Rear wall of a humanoid's trunk frame. Places are (aside, up) in mm from the waist joint, left and right alike.

Cross members meet its front face with M4 threads at (18, 22), (52, 42), (20, 273), (110.3, 240.9), (113.7, 187) and 6 mm dowels at (28, 22), (9, 273).

A battery, 120 wide and 46 to 171 up, slides through from behind; its side latches spring out to 61.6 and hook behind the wall. Its shelf, 84 wide, passes through from 38 up. Two guides have M3 threads at (63.5, 161), (50, 174.5).

A 40 mm fan at (0, 196) blows backward, with screws 32 apart; its leads and the stop button's pass beside it. The back cover needs M3 threads at (84, 238), (74, 120). An 8 mm driver must reach through at (96, 168), (42, 256), (70, 76), (43, 27).

Caught by its handle, the robot pulls this wall lengthwise with 1.6 kN. 300 a year.

Everything here is a hole in a flat wall, so I laser-cut it from 4 mm 6061-T6, then drill the small holes, ream the dowel holes and mill the slots.

The battery's opening is 0.4 larger all round. The latches then hook by 61.6 - 60.4 = 1.2 mm. The shelf's notch joins the opening below.

Of each pair of dowels, the left one gets a reamed hole and the right one a slot, 0.5 longer each way sideways. An error in their spacing can't jam them, and both still bear the vertical pull: 1600 / 2 / (6 x 4) = 33 MPa.

Beside the battery, a 9 mm driver hole leaves about 8 mm of each strip. Two strips of 8 x 4 carry the 1.6 kN with 25 MPa of plain tension. The thinnest place in the path of that pull is above the neck's dowels, where 278 - 273 - 3 = 2 mm are left. They shear with 800 / (2 x 2 x 4) = 50 MPa.

Bending weighs more. The lower dowels pull at 28 from the middle and the strips at about 69, so the wall below the battery bends with 800 x (69 - 28) = 32800 N mm. It is 22 high there, and the dowel's hole leaves it a section modulus of 225 mm3: 146 MPa, against the 240 at which 6061-T6 yields.

The fan sits over a 38 hole on a tongue 46 wide. The window that runs round the tongue lets the leads through.

CAD program (build123d, mm):

```python
"""Back plate."""

import math
from dataclasses import dataclass
from build123d import *

X, Y, Z = Vector(1, 0, 0), Vector(0, 1, 0), Vector(0, 0, 1)
SHOULDER_TILT = 3.6
SHOULDER_PITCH_AT = Vector(-27, 129, 215)
SHOULDER_AXIS = Y.rotate(Axis.X, SHOULDER_TILT)
METRIC = {2.5: (0.45, 2.9, 4.5, 2), 3: (0.5, 3.4, 5.5, 2.5), 4: (0.7, 4.5, 7, 3), 5: (0.8, 5.5, 8.5, 4), 6: (1, 6.6, 10, 5)}
CLEAR = {d: sizes[1] for d, sizes in METRIC.items()}
CLOSE_FIT = 0.02
SUN_TEETH = 18
PLANET_TEETH = 27
FINE_FLANGE = 1
RETAINER = 2.5
CASE_WALL = 2
END_WALL = 1.5
CUP_RIM = 3
NIP = 0.03  # the output bearing stands so far proud: the retainer clamps its outer ring, the link's hub its inner
END_PLAY, CARRIER_LIP, END_TURNS = 0.2, 1.2, 2.5
CUP_SKIRT = 8
BALL_WIDTH, BEARING_LIP = 5, 1  # 68 series
SPRING_ROOM = 1
RING_RECESS = 1.2


@dataclass(frozen=True)
class Module:
    name: str
    d: float
    peak: float  # N m at the output
    rpm: float
    bore: float  # crossed roller bearing
    outside: float
    width: float
    tooth: float  # module of the gears
    face: float  # of the second stage
    first_face: float
    nested: bool  # the first stage has a ring gear of its own, inside the motor
    carrier: float  # thickness of the first carrier
    thrust: float  # of the hardened plate under the first stage; a bought gear set holds its own planets
    pin: float
    needle: float
    stub: float  # shank of the first sun
    tube: float
    tube_wall: float
    stack: float  # frameless motor
    gap_d: float
    rotor_bore: float
    journal: float  # rotor bearings
    journal_seat: float
    mount_circle: float
    mount_screw: int
    output_circle: float
    output_screw: int
    pilot: float  # spigot that centres the module in its link
    hub: float  # of the link that it drives
    hub_floor: float

    def __post_init__(self):
        flange = RETAINER + self.width + CARRIER_LIP
        carrier_top = flange + self.face + 2 * END_PLAY
        wall = carrier_top + self.carrier + self.first_face + 2 * END_PLAY + self.thrust
        ring_end = carrier_top + 2 * END_PLAY if self.nested else wall
        ledge = ring_end + FINE_FLANGE if self.nested else wall  # the floor of the housing's wide bore
        shoulder = ledge + END_WALL  # the housing's face before the end turns
        stack_top = shoulder + 0.5 + END_TURNS
        floor = stack_top + self.stack + END_TURNS + 0.5
        self.__dict__.update(
            r=self.d / 2, flange=flange, carrier_top=carrier_top, wall=wall, ring_end=ring_end, ledge=ledge, shoulder=shoulder, stack_top=stack_top, floor=floor,
            back=floor + END_WALL + CUP_RIM, stator=self.d - 2 * CASE_WALL, race=RETAINER + self.width - NIP, rim_r=self.d / 2 - 5.5,
            front_ball=wall + BEARING_LIP, rear_ball=floor + END_WALL - RING_RECESS - BEARING_LIP - SPRING_ROOM - BALL_WIDTH,
            mouth=shoulder - CUP_SKIRT, way=self.tube - 2 * self.tube_wall, dowel_depth=self.hub_floor + 0.5,
            orbit=self.tooth * (SUN_TEETH + PLANET_TEETH) / 2, board=self.d - 4)


LARGE = Module("Large", d=86, peak=145, rpm=256, bore=50, outside=66, width=8, tooth=0.8, face=10, first_face=5, nested=True, carrier=3.5, thrust=0.5, pin=8, needle=1.5, stub=10.5, tube=7.5, tube_wall=0.25,
               stack=25, gap_d=66, rotor_bore=55, journal=17, journal_seat=26, mount_circle=78, mount_screw=4, output_circle=40, output_screw=6, pilot=68, hub=57, hub_floor=6)
SHOULDER_SET_IN = 22  # the pitch module's output face lies so far inside the joint's origin
FRAME_X, FRAME_PLATE, CROSS_PLATE = (-64, 26), 4, 10
FRAME_OUTLINE = [(48, 15.5, 6), (68, 42, 20), (80, 85, 30), (90, 140, 20), (120, 178, 4), (116, 250, 4), (50, 264, 10), (30, 278, 3)]
BASE_Z = (15, 29)
SHELF_Z = (38, 46)
NECK_FACE = 268
BASE_DOWEL = 28
NECK_DOWEL = 9
DOWEL_FLOAT = 0.5  # of each pair, the left dowel stands in a reamed hole of the plate, the right one in a slot that is so much longer each way
BATTERY_HALF = 60
BATTERY_Z = (46, 171)
SHELF_TONGUE = (-88, 42)
GUIDE_REACH = 14
GUIDE_WALL = 7
FAN = 40
FAN_Z = 196
FAN_HOLES = (16, 16)
RESISTOR_AT = Vector(FRAME_X[1], -36, 69)
RESISTOR_HOLES = 25
POWER_BOARD_Z = 130
POWER_HOLES = (51, 41)
COMPUTER_Z = 88
COMPUTER_HOLES = (46, 32)
AI_MODULE_Z = 180
AI_HOLES = (43, 29)
BACK_WINDOW = [(23, 220, 3), (23, 186, 5), (56, 186, 8), (56, 244, 10)]
CHEST_POSTS, BELLY_POSTS, BACK_POSTS = ((96, 168), (42, 256)), ((70, 76), (43, 27)), ((84, 238), (74, 120))


def both(corners):
    """A front view that is the same left and right, from its left half."""
    return [*corners, *((-c[0], *c[1:]) for c in corners[::-1])]


def polar(r, angle, z=0.0):
    return Vector(r * math.cos(math.radians(angle)), r * math.sin(math.radians(angle)), z)


def seat(at, z, x=None):
    return Plane(Vector(at), x_dir=x, z_dir=z).location


def rod(at, way, d, length):
    """A cylinder that starts at a point."""
    return Solid.make_cylinder(d / 2, length, Plane(Vector(at), z_dir=way))


def slot(start, end, way, d, depth):
    """A slot with round ends about two points, which reaches from them along a way."""
    run = Vector(end) - Vector(start)
    return Solid.extrude(Plane(Vector(start) + run / 2, x_dir=run, z_dir=way) * Face(Wire(
        [edge for s in (1, -1) for edge in (Edge.make_line((-s * run.length / 2, -s * d / 2), (s * run.length / 2, -s * d / 2)),
                                            Edge.make_three_point_arc(*(X * (s * run.length / 2) + polar(s * d / 2, a) for a in (-90, 0, 90))))])), way * depth)


def drill(points, way, d, depth):
    """Like holes into the part that is being built."""
    add([rod(p, way, d, depth) for p in points], mode=Mode.SUBTRACT, clean=False)


def outline(corners, plane=Plane.XY):
    """A face inside corners (u, v) or (u, v, radius)."""
    points, edges, ends = [Vector(c[0], c[1]) for c in corners], [], []
    for k, corner in enumerate(corners):
        p = points[k]
        if len(corner) < 3 or not corner[2]:
            ends.append((p, p))
            continue
        a, b = (points[k - 1] - p).normalized(), (points[(k + 1) % len(points)] - p).normalized()
        half = math.radians(a.get_angle(b)) / 2
        run = corner[2] / math.tan(half)
        ends.append((p + a * run, p + b * run))
        edges.append(Edge.make_three_point_arc(p + a * run, p + (a + b).normalized() * corner[2] * (1 / math.sin(half) - 1), p + b * run))
    edges += [Edge.make_line(ends[k - 1][1], ends[k][0]) for k in range(len(ends)) if (ends[k - 1][1] - ends[k][0]).length > 1e-6]
    return plane * Face(Wire(edges))


def grown(corners, by):
    """The corners of an outline that lies so much further out."""
    points = [Vector(c[0], c[1]) for c in corners]
    hand = math.copysign(1, sum(a.cross(b).Z for a, b in zip(points, points[1:] + points[:1])))
    out = []
    for k, (p, corner) in enumerate(zip(points, corners)):
        a, b = (p - points[k - 1]).normalized(), (points[(k + 1) % len(points)] - p).normalized()
        q = p + (a + b).cross(Z) * (hand * by / (1 + a.dot(b)))
        out.append((q.X, q.Y, max(corner[2] + by * math.copysign(1, hand * a.cross(b).Z), 0) if len(corner) > 2 else 0))
    return out


FRONT_VIEW = (Plane.YZ, X)


def slab(view, shape, start, end, grow=0.0, draft=0.0):
    """An outline (corners, or a face on XY) as seen in that view, drawn out from start to end; draft widens it on the way."""
    plane, way = view
    face = Pos(way * start) * (plane * (shape if isinstance(shape, Face) else outline(grown(shape, grow))))
    if not draft:
        return Solid.extrude(face, way * (end - start))
    far = Pos(way * end) * (plane * outline(grown(shape, grow + abs(end - start) * math.tan(math.radians(draft)))))
    return Solid.make_loft([face.outer_wire(), far.outer_wire()], ruled=True)


def cut_out(*shapes):
    for shape in shapes:
        add(shape, mode=Mode.SUBTRACT, clean=False)


def bore_all(bores):
    """Machined holes, (kind, start, way, diameter, depth) each, into the part that is being built."""
    for kind in ("seat", "mill", "sink", "drill", "tap", "ream"):
        if tools := [rod(*b[1:]) for b in bores if b[0] == kind]:
            add(tools, mode=Mode.SUBTRACT, clean=False)


def pairs(x, spots):
    """Points at x for places (y, z), left and right."""
    return [Vector(x, s * y, z) for y, z in spots for s in (1, -1)]


SHOULDER_MOUNT = seat(SHOULDER_PITCH_AT - SHOULDER_AXIS * SHOULDER_SET_IN, SHOULDER_AXIS, X)
FRAME_SCREWS = {  # (y, z) of the screws that hold each cross member between the two plates
    "base": [(18, sum(BASE_Z) / 2)], "shelf": [(52, sum(SHELF_Z) / 2)], "neck": [(20, NECK_FACE + CROSS_PLATE / 2)],
    "shoulder": [tuple((SHOULDER_MOUNT * Pos(0, w, CROSS_PLATE / 2)).position)[1:] for w in (-27, 27)]}


def base_dowels(x):
    return pairs(x, [(BASE_DOWEL, sum(BASE_Z) / 2)])


def neck_dowels(x):
    return pairs(x, [(NECK_DOWEL, NECK_FACE + CROSS_PLATE / 2)])


GUIDE_PLACES = [Pos(FRAME_X[0], s * BATTERY_HALF, BATTERY_Z[1]) * Rot(45 - 45 * s, 0, 0) for s in (1, -1)]
GUIDE_HOLES = [Vector(0, GUIDE_WALL / 2, 4 - GUIDE_REACH), Vector(0, 4 - GUIDE_REACH, GUIDE_WALL / 2)]


def guide_screws():
    return [(place * Pos(p)).position - X * FRAME_PLATE for place in GUIDE_PLACES for p in GUIDE_HOLES]


def corner_points(x, z, holes):
    return pairs(x, [(holes[0], z + t * holes[1]) for t in (1, -1)])


def frame_bores(front):
    x = FRAME_X[1] if front else FRAME_X[0] - FRAME_PLATE
    units = [p for z, holes in ((POWER_BOARD_Z, POWER_HOLES), (COMPUTER_Z, COMPUTER_HOLES), (AI_MODULE_Z, AI_HOLES)) for p in corner_points(x, z, holes)]
    return [*(("drill", p, X, CLEAR[4], FRAME_PLATE) for spots in FRAME_SCREWS.values() for p in pairs(x, spots)),
            *(("drill", p, X, CLEAR[4] if front else 9, FRAME_PLATE) for p in pairs(x, CHEST_POSTS + BELLY_POSTS)),  # the driver reaches through the back plate
            *(("tap", p, X, 3, FRAME_PLATE) for p in (units + resistor_screws(0) if front else pairs(x, BACK_POSTS) + corner_points(x, FAN_Z, FAN_HOLES))),
            *(("ream", p, X, LARGE.output_screw, FRAME_PLATE) for p in (base_dowels(x)[0], neck_dowels(x)[0])), *(("drill", p, X, CLEAR[3], FRAME_PLATE) for p in guide_screws() if not front)]


def frame_slots(front):
    x = FRAME_X[1] if front else FRAME_X[0] - FRAME_PLATE
    return [(p - Y * DOWEL_FLOAT, p + Y * DOWEL_FLOAT, X, LARGE.output_screw + CLOSE_FIT, FRAME_PLATE) for p in (base_dowels(x)[1], neck_dowels(x)[1])]


def battery_view(grow):
    return grown(both([(BATTERY_HALF, BATTERY_Z[0], 8), (BATTERY_HALF, BATTERY_Z[1], 8)]), grow)


def resistor_screws(flange):
    return [RESISTOR_AT + Vector(-flange, s * RESISTOR_HOLES, 0) for s in (1, -1)]


with BuildPart() as piece:
    extrude(outline(both(FRAME_OUTLINE), Plane.YZ.offset(FRAME_X[0])), FRAME_PLATE, -X)
    cut_out(slab(FRONT_VIEW, battery_view(0.4), -100, 0), slab(FRONT_VIEW, both(BACK_WINDOW), -100, 0))
    cut_out(slab(FRONT_VIEW, both([(SHELF_TONGUE[1], SHELF_Z[0]), (SHELF_TONGUE[1], 60)]), -100, 0, 0.3))
    drill([Z * FAN_Z], -X, FAN - 2, 100)
    bore_all(frame_bores(False))
    cut_out(*(slot(*sizes) for sizes in frame_slots(False)))

result = piece.part
```
